Some users want a switch that tells them the robot's base is near its zero position. They mount the switch themselves beside the base. We supply the dog that presses its roller, 1,500 a year.

The dog lies on the flat top of the turning table, whose rim has a radius of 290 mm. Angles count from the robot's forward direction, anticlockwise. There are three M10 threads at 280 mm radius, at −20°, −12° and −4°. Inside them stands the column's foot, 268 mm in radius.

The roller is 8 mm wide, with its middle 5 mm above the table. It must be pushed at least 5 mm beyond the rim from −35° to 0°. The table turns both ways, at up to 110° a second. The roller's force is small, but people will step on the dog. Dusty hall, light washing.

A flat piece of a ring with ramped ends does the job, so it is laser-cut from 10 mm S235 plate and painted. The thickness gives the 8 mm roller a full track with 1 mm to spare at each side.

The outer edge has a radius of 297 mm, 7 mm beyond the table's rim. The inner edge, at 269 mm, clears the column's foot by 1 mm. The plate runs from −38° to 2°. Its inner corners are rounded by 4 mm.

Plain ends with 4 mm corners are too steep for the roller. A 20 mm roller that rests at the rim meets such a corner at 60° to its path, at up to 0.57 m/s, and that can bend or break the switch; about 30° is usual. So each end has a straight 30° ramp, from 290 mm radius at −38° and 2° up to 297 mm at about −35.7° and −0.3°. The ramps pass 295 mm at about −36.4° and 0.4°, so the roller gets its 5 mm from −35° to 0°.

Three 11 mm holes take the M10 screws. They lie nearer the inner edge and leave 11.5 mm of plate toward the roller. Only the 7 mm lip is unsupported, so a foot on it does no harm.

The model, in build123d:

```python
"""Zero dog."""

import math
from collections import namedtuple
from build123d import *

Y = Vector(0, 1, 0)
Z = Vector(0, 0, 1)
Bolts = namedtuple("Bolts", "m length grip way seats head", defaults=("cap",))  # seats: under the heads


def polar(r, angle):
    return r * math.cos(math.radians(angle)), r * math.sin(math.radians(angle))


def view(axis):
    """The plane in which outlines square to this axis are drawn: (x, y), (x, z) or (y, z)."""
    return Plane.YZ if abs(axis.X) > 0.9 else Plane.XZ if abs(axis.Y) > 0.9 else Plane.XY


def ring(centre, axis, d, angles):
    return [Vector(centre) + view(axis).from_local_coords(polar(d / 2, a)) for a in angles]


DRAFT = 1.5
CLEARANCE = {3: 3.4, 4: 4.5, 5: 5.5, 6: 6.6, 8: 9, 10: 11, 12: 13.5, 16: 17.5, 20: 22}
TABLE_TOP, TABLE_D = 243, 580
DOG_ANGLE, DOG_R = -28, 280
DOG_RAMP = 30  # degrees between each end's ramp and the roller's path
DOG_BOLTS = Bolts(10, 25, 10, -Z, ring(Z * (TABLE_TOP + 10), Z, 2 * DOG_R, (DOG_ANGLE + 8, DOG_ANGLE + 16, DOG_ANGLE + 24)))
SHEET = 2


def outline(corners):
    """A polygon of (u, v, corner radius)."""
    with BuildSketch() as sketch:
        with BuildLine():
            Polyline([c[:2] for c in corners], close=True)
        make_face()
        for u, v, r in corners:
            if r:
                fillet(sketch.vertices().sort_by_distance((u, v, 0))[0], r)
    return sketch.face()


def oblong(u0, u1, v0, v1, r):
    return outline([(u0, v0, r), (u1, v0, r), (u1, v1, r), (u0, v1, r)])


def disc(r, u=0, v=0):
    return Face(Wire.make_circle(r, Plane((u, v, 0))))


def sector(inner, outer, first, last, r, u=0, v=0):
    """A piece of a ring between two angles, with round corners."""
    def spot(size, angle):
        return Vector(u, v) + Vector(polar(size, angle))

    far, near = (math.degrees(math.asin(r / size)) for size in (outer - r, inner + r))
    long, short = (math.sqrt(size ** 2 - r ** 2) for size in (outer - r, inner + r))
    with BuildSketch() as sketch:
        with BuildLine():
            edge = Line(spot(short, first), spot(long, first))
            for end in (spot(outer, first + far), spot(outer, last - far), spot(long, last)):
                edge = TangentArc(edge @ 1, end, tangent=edge % 1)
            edge = Line(edge @ 1, spot(short, last))
            for end in (spot(inner, last - near), spot(inner, first + near), spot(short, first)):
                edge = TangentArc(edge @ 1, end, tangent=edge % 1)
        make_face()
    return sketch.face()


def block(shape, axis, start, end, edge=0, draft=DRAFT):
    """An outline drawn out along an axis, narrowing by the draft, with its far edge rounded."""
    with BuildPart() as made:
        prism = extrude(shape, abs(end - start), dir=Z).solid()
        if draft:
            add(prism.draft(prism.faces().sort_by(Axis.Z)[1:-1], Plane.XY, draft), mode=Mode.REPLACE)
        if edge:
            fillet(made.faces().sort_by(Axis.Z)[-1].edges(), edge)
    forward = view(axis).z_dir.dot(axis) * (end - start) > 0
    return Pos(axis * start) * view(axis).location * (made.solid() if forward else made.solid().mirror(Plane.XY))


def bend_factor(radius, thick):
    return 0.38 if radius <= thick else 0.43 if radius <= 3 * thick else 0.5


def bend_length(radius, thick=SHEET):
    return math.pi / 2 * (radius + bend_factor(radius, thick) * thick)


def pierced(shape, holes, windows=()):
    """A flat blank less its round holes (u, v, d) and its windows."""
    with BuildSketch() as blank:
        add(shape)
        add([disc(d / 2, u, v) for u, v, d in holes] + list(windows), mode=Mode.SUBTRACT)
    return blank.face()


def ramp_cut(end, side):
    """What is cut off at an end, to leave a ramp that rises from the table's rim; the plate lies anticlockwise (1) or clockwise (-1) of the end."""
    foot, along = Vector(polar(TABLE_D / 2, end)), Vector(polar(1, end + side * (90 - DOG_RAMP)))
    return outline([(p.X, p.Y, 0) for p in (foot - along * 10, foot + along * 30, foot * 1.1)])


def dog_blank():
    first, last = DOG_ANGLE - 10, DOG_ANGLE + 30
    holes = [(p.X, p.Y, CLEARANCE[10]) for p in DOG_BOLTS.seats]
    return pierced(sector(DOG_R - 11, DOG_R + 17, first, last, 4), holes, [ramp_cut(first, 1), ramp_cut(last, -1)])


blank = dog_blank()
thick = DOG_BOLTS.grip
bends = ()
radius = 0

flat, place, start = block(blank, Z, 0, thick, draft=0), Location(), -1000
with BuildPart() as made:
    for end, side in (*bends, (1000, 0)):
        leg = flat & block(oblong(start, end, -1000, 1000, 0), Z, -1, thick + 1, draft=0)
        add(place * leg)
        if side:
            hinge = Vector(end, 0, thick + radius if side > 0 else -radius)
            add(place * Solid.revolve(leg.faces().sort_by(Axis.X)[-1], 90, Axis(hinge, -Y * side)))
            start = end + bend_length(radius, thick)
            place = place * Pos(hinge) * Rot(0, -90 * side, 0) * Pos(-hinge) * Pos(end - start, 0, 0)

result = made.part
```
